- Floor under an electric motor with a pump set flanged to its rear, slung beside a vehicle's frame.
- Datum: x from the motor's shaft, y forward from its flange face.
- Four cross bearers below, each 80 wide in y, centred at y -600, 90, 440 and 650. They reach from x -390 to 250.
- The motor's feet cover y 130 to 560. Their M20 bolts stand at x ±203, y 170 and 519.
- The shaft lies 250 above the feet. The 550 mm flanges of motor and pumps fill y -26 to 22.
- Side room: x -290 to 250.
- Load: 505 kg, doubled on rough roads. Mud and water.
- 40 a year.

The flanges have a radius of 275 and the shaft stands 250 above the feet, so they dip 25 mm below the tray's top. Where they pass the top face they are 229 wide. I cut a 260 x 80 opening with 15 mm corners, which leaves about 15 mm at each side and at least 14 fore and aft. It ends 10 mm short of the next bearer.

The tray is 8 mm S355 plate, 515 x 1,420, laser-cut in one pass with its opening and four 22 mm bolt holes. It can stay this thin because the feet start at the edge of one bearer and cross the next. The bearers take the weight, and the plate mainly holds the bolts and ties the bearers together. All four bolts fall beside the bearers, so their heads can be reached from below. It is welded to the bearers and painted.

CAD program (CadQuery, mm):

```python
"""Power pack tray.

Drawn from the vehicle's origin: the motor's shaft lies at x 790, its flange face at y 2300, and the tray's top at z 488.
"""

import cadquery as cq

CLEARANCE = {3: 3.4, 6: 6.6, 8: 9, 10: 11, 12: 13.5, 16: 17.5, 20: 22}  # ISO 273, medium
HALF_WIDTH = 1140
RAIL_OUT = 500
POST_X = HALF_WIDTH - 50
BELLY_TOP = 488
PACK_X = 790
PACK_Y = 2300
PACK_BOLTS = [(x, y) for x in (PACK_X - 203, PACK_X + 203) for y in (2470, 2819)]  # IEC 250 M: four plain holes of 24, 406 by 349

THICKNESS = 8

tray = (
    cq.Workplane("XY", origin=(RAIL_OUT + 20, 1640, BELLY_TOP - THICKNESS))
    .box(POST_X - 55 - (RAIL_OUT + 20), 3060 - 1640, THICKNESS, centered=False)
    .edges("|Z")
    .fillet(10)
)

# the motor's flange dips through it
window = (
    cq.Workplane("XY", origin=(PACK_X, PACK_Y, BELLY_TOP - THICKNESS))
    .rect(2 * 130, 2 * 40)
    .extrude(THICKNESS)
    .edges("|Z")
    .fillet(15)
)

bolt_holes = (
    cq.Workplane("XY", origin=(0, 0, BELLY_TOP - THICKNESS))
    .pushPoints(PACK_BOLTS)
    .circle(CLEARANCE[20] / 2)
    .extrude(THICKNESS)
)

result = tray.cut(window).cut(bolt_holes)
```
